At the rear of a servo motor, a 35 × 11 mm ball bearing has to be held by its outer ring against a fixed stop, whatever the ring's exact width. Measured from the bearing's rear face: the housing is threaded M36 × 1 from 0 to 8 mm, and a hollow position sensor, 36.8 mm across, is pressed on this part at 8 mm with about 1,500 N and needs a flat seat. A shaft nut and its tab washer turn inside, up to 28.2 mm across and 6 mm long. The shaft pushes rearward with up to 755 N, reversing thousands of times a day. It is dry there. The part is tightened from the rear before the sensor goes in. Yearly need: 6,000.

A threaded ring takes up any difference in the bearing's width, which a plain shoulder or a circlip would leave as play. It is turned from 11SMnPb30 tube, which threads cleanly and wastes little, and blackened.

It is 8 mm long, to bring its rear face to the sensor's seat. The 30 mm bore clears the turning washer by 0.9 mm a side and still leaves a face on the bearing's outer ring; 755 N on about 200 mm² is under 4 MPa. The first 1.5 mm is turned down to 34.4 mm, below the thread, so that the plain end reaches the ring where the housing's thread runs out. That leaves 6.5 mm of thread.

Four slots, 3 mm wide and 2 mm deep, run across the rear face for a pin key. They leave most of the face flat for the sensor, whose 1,500 N loads it with about 7 MPa. Since the thrust reverses, the thread is set with locker.

The model, in FreeCAD:

```python
"""Ring nut."""

import FreeCAD as App
import Part
from FreeCAD import Vector

REAR_BEARING, REAR_BEARING_Z = (15, 35, 11), 96  # 6202, fixed
RING_NUT_D = 36
RING_NUT_BORE = 30
RING_NUT_TIP = (34.4, 1.5)
RING_NUT_SLOT = (3, 2)
REAR_BEARING_END = REAR_BEARING_Z + REAR_BEARING[2]
RESOLVER_Z = 115


def half_section(points):
    """A half section (r, z) to revolve about z."""
    corners = [Vector(r, 0, z) for r, z in points]
    return Part.Face(Part.makePolygon(corners + corners[:1]))


length, bore, outer, (tip_d, tip_l) = RESOLVER_Z - REAR_BEARING_END, RING_NUT_BORE / 2, RING_NUT_D / 2, RING_NUT_TIP
section = half_section([(bore, 0), (tip_d / 2, 0), (tip_d / 2, tip_l), (outer, tip_l), (outer, length - 0.6), (outer - 0.6, length), (bore, length)])
nut = section.revolve(Vector(0, 0, 0), Vector(0, 0, 1), 360)

slot_w, slot_depth = RING_NUT_SLOT
slot = Part.makeBox(RING_NUT_D / 2, slot_w, slot_depth, Vector(outer - RING_NUT_D / 4, -slot_w / 2, length - slot_depth))
nut = nut.cut([slot.rotated(Vector(0, 0, 0), Vector(0, 0, 1), 90 * k) for k in range(4)])

result = nut
Part.show(result)
```
